- The tread on which a 28.5 kg crawler runs in its narrowest pipes, over silt and wet concrete. We need 800 a year.
- It stays on its metal hub for good: a seat 92 mm across and 28 mm wide, with a 100 mm flange at the outboard end.
- The hull's belly hangs 50 mm below the axle and should clear the floor by at least 15 mm.
- A folded handle passes 71 mm above the rear axle, directly over the tyre.
- Peak torque is 22 N m at up to 48 rpm; a drop can put 560 N on one wheel.
- Sewage, grit and sharp pipe joints.

Two neighbours set the radius: above 65 mm for the belly, below 71 mm for the handle. I take 69 mm over the lugs, which leaves 19 mm under the hull and about 2 mm at the handle.

The tyre is solid natural rubber, so a sharp joint can't puncture it. It is moulded directly onto the hub; a loose ring could creep under 22 / 0.069 = 320 N of pull. Between seat and lug roots there are 17 mm of rubber to take shocks.

The tread has two rows of 24 lugs, 6 mm high. They taper from about 10 mm at the root to 7 at the tip, so the gaps widen from 7 to 11 mm and let silt out. The rows are staggered by half a pitch, so one row grips while the other is between lugs. The mould parts between them, and each half draws off sideways.

The part in build123d (millimetres):

```python
"""Inner tyre. Moulded on the inner hub; the two rows of lugs are staggered.

z runs outward along the axle from the middle of the crawler; the hub's flange is at the z = 111 end.
"""

from build123d import *

INNER_TYRE_X, INNER_RIM_R, INNER_TYRE_R, INNER_LUG_H, INNER_LUGS = (83, 111), 46, 63, 6, 24


def level(z):
    return Plane.XY.offset(z)


half = (INNER_TYRE_X[1] - INNER_TYRE_X[0]) / 2
with BuildPart() as tyre:
    with BuildSketch(level(INNER_TYRE_X[0])):
        Circle(INNER_TYRE_R)
        Circle(INNER_RIM_R, mode=Mode.SUBTRACT)
    extrude(amount=2 * half)
    for row in (0, 1):
        with BuildSketch(level(INNER_TYRE_X[0] + row * half)):
            with PolarLocations(INNER_TYRE_R, INNER_LUGS, row * 180 / INNER_LUGS):
                Polygon((-1, -5), (INNER_LUG_H, -3.5), (INNER_LUG_H, 3.5), (-1, 5), align=None)
        extrude(amount=half)

result = tyre.part
```
